Please design the bridge that stands over a robot's battery, carries its circuit boards and screens them from four brushed motors. Datum: floor top at the robot's centre; x rearward, y right, z up, mm. 400 a year, indoors.

- Motors: Ø25, axes x ±53, z 17.5, reaching from the side walls to y ±15.
- Floor: M3 screws from below at (±34,±50); the battery lid's at (0,±50).
- Battery holder, 61x81, hanging from M3 at (±34.5,±26), its top at z 28.8. Cells leave downward. Its leads go out toward +y at x -18, z 17, in a grommet for a Ø20 hole.
- Boards, undersides at z 40.3: controller M3 at (-64,±29), (-23.5,±35); computer M2.5 at (-12.5,-50), (-12.5,8), (36.5,-50), (36.5,8); inertial unit M2.5 at (24.5,40), (37.5,50).

Boards and battery weigh about 4 N; the robot gets knocked about.

Screening decides the material: a steel sheet between motors and boards. Galvanised DX51D, 1.5 mm, needs no paint. It is laser cut and folded.

The top is a plate of 128 x 117 mm at z 33.8. It clears the motors by 2.3 mm and leaves 6.5 mm under the boards. The two legs have to stand between the gearboxes, which are 81 mm apart, so they are 78 mm long, with 1.5 mm to spare at each end.

The feet turn inward, 14 mm wide, and take six pressed-in nuts: four for the floor and two for the lid. The lid therefore needs no frame of its own.

Boards and battery holder are screwed to pressed-in standoffs. All fourteen of these share the nuts' hole of 4.2 mm. One leg has the 20 mm hole for the battery's grommet. The feet are folded before the legs, while they can still be reached.

CAD program (build123d, mm):

```python
"""Tray. A steel bridge over the cells that carries the boards and shields them from the motors.

z = 0 is the ground under the wheels; the brief's datum, the top of the robot's floor, lies at z = 24.5 (FLOOR_Z)."""

import math
from build123d import *

CLEARANCE = 23
T, BEND_R, CORNER_R = 1.5, 1.5, 1.5
CLINCH_HOLE = 4.2
GROMMET_HOLE = 20
FLOOR_Z = CLEARANCE + T
TRAY_X, TRAY_Y, TRAY_TOP, TRAY_LEG_X, TRAY_FOOT = (-70, 58), 58.5, 58.3, 39, 14
TRAY_SCREW_X, TRAY_SCREW_Y, TRAY_GROMMET = 34, 50, (-18, 41.5)
HOLDER_SCREWS = [(x, y) for x in (-34.5, 34.5) for y in (-26, 26)]
CONTROLLER_X = -52
CONTROLLER_HOLES = [(x, side * y) for x, y in ((-12, 29), (28.5, 35)) for side in (-1, 1)]
COMPUTER_CORNER = (40, -53.5)
COMPUTER_HOLES = [(u, v) for u in (3.5, 61.5) for v in (3.5, 52.5)]
IMU_AT = (31, 45)
IMU_HOLES = [(-6.5, -5), (6.5, 5)]
SIDES = (-1, 1)


def tan(degrees):
    return math.tan(math.radians(degrees))


def cos(degrees):
    return math.cos(math.radians(degrees))


def outline(plane, points):
    """A polygon on a plane; a third number rounds that corner."""
    with BuildSketch(plane) as shape:
        Polygon(*[p[:2] for p in points], align=None)
        for p in points:
            if len(p) > 2:
                fillet(shape.vertices().sort_by_distance((*p[:2], 0))[0], p[2])
    return shape.sketch


def plate(plane, points):
    """A face of a sheet piece; the metal lies behind the plane."""
    extrude(outline(plane, points), amount=T, dir=-plane.z_dir)


def pierce(plane, places, size, corner=0):
    """Round holes (size: a diameter) or windows (size: two lengths) through a face of a sheet piece."""
    with BuildSketch(plane) as holes:
        with Locations(*places):
            if not isinstance(size, tuple):
                Circle(size / 2)
            elif corner:
                RectangleRounded(*size, corner)
            else:
                Rectangle(*size)
    extrude(holes.sketch, amount=T, dir=-plane.z_dir, mode=Mode.SUBTRACT)


def hinged(face, a, b, angle):
    """The plane of a flange on the edge a to b of a face, which lies to the edge's right: x along the edge, y down the flange."""
    start = face.from_local_coords(a)
    along = (face.from_local_coords(b) - start).normalized()
    return Plane(start, x_dir=along, z_dir=face.z_dir.rotate(Axis((0, 0, 0), along), -angle))


def fold(face, a, b, angle, points, spans=None, relief=False):
    """A flange with its bend. spans: the stretches of the edge that are bent."""
    flange, length, outer = hinged(face, a, b, angle), math.dist(a, b), BEND_R + T
    plate(flange, points)
    setback, out = outer * tan(angle / 2), face.z_dir.cross(flange.x_dir)
    section = Plane(flange.origin - out * setback - face.z_dir * outer, x_dir=face.z_dir, z_dir=-flange.x_dir)
    wedge = [(0, 0), *[polar(r, a) for r, a in ((outer + T, 0), ((outer + T) / cos(angle / 2), angle / 2), (outer + T, angle))]]
    extrude(outline(section, wedge), amount=length, dir=flange.x_dir, mode=Mode.SUBTRACT)
    for start, end in spans or [(0, length)]:
        with BuildSketch(section.offset(-start)) as arc:
            Circle(outer)
            Circle(BEND_R, mode=Mode.SUBTRACT)
            Polygon(*wedge, align=None, mode=Mode.INTERSECT)
        extrude(arc.sketch, amount=end - start, dir=flange.x_dir)
    if relief:
        with BuildSketch(Plane(flange.origin, x_dir=flange.x_dir, z_dir=face.z_dir)) as slots:
            with Locations((-T / 2, 0), (length + T / 2, 0)):
                SlotOverall(2 * (setback + T), T, rotation=90)
        extrude(slots.sketch, amount=T, dir=-face.z_dir, mode=Mode.SUBTRACT)
    return flange


def polar(r, degrees):
    return r * cos(degrees), r * cos(90 - degrees)


def tab(length, height, corner=CORNER_R):
    """The outline of a square flange."""
    return [(0, 0), (length, 0), (length, height, corner), (0, height, corner)]


def on(plane, points):
    """Points of the robot's frame, on a plane."""
    return [tuple(plane.to_local_coords(Vector(p)))[:2] for p in points]


TRAY = Plane.XY.offset(TRAY_TOP)
TRAY_SCREWS = [(i * TRAY_SCREW_X, j * TRAY_SCREW_Y) for j in SIDES for i in SIDES]
HATCH_SCREWS = [(0, j * TRAY_SCREW_Y) for j in SIDES]
CONTROLLER_POSTS = [(CONTROLLER_X + x, y) for x, y in CONTROLLER_HOLES]
SMALL_POSTS = [(COMPUTER_CORNER[0] - v, COMPUTER_CORNER[1] + u) for u, v in COMPUTER_HOLES] + [(IMU_AT[0] + x, IMU_AT[1] + y) for x, y in IMU_HOLES]

height, length = TRAY_TOP - FLOOR_Z, 2 * TRAY_LEG_X
with BuildPart() as tray:
    plate(TRAY, [(x, y, CORNER_R) for x, y in zip((*TRAY_X, *TRAY_X[::-1]), (-TRAY_Y, -TRAY_Y, TRAY_Y, TRAY_Y))])
    for side in SIDES:
        leg = fold(TRAY, (-side * TRAY_LEG_X, side * TRAY_Y), (side * TRAY_LEG_X, side * TRAY_Y), 90, [(0, 0), (length, 0), (length, height), (0, height)], relief=True)
        foot = fold(leg, (0, height), (length, height), 90, tab(length, TRAY_FOOT))
        pierce(foot, on(foot, [(*p, 0) for p in TRAY_SCREWS + HATCH_SCREWS if p[1] * side > 0]), CLINCH_HOLE)
    pierce(leg, on(leg, [(TRAY_GROMMET[0], 0, TRAY_GROMMET[1])]), GROMMET_HOLE)
    pierce(TRAY, CONTROLLER_POSTS + SMALL_POSTS + HOLDER_SCREWS, CLINCH_HOLE)

result = tray.part
```
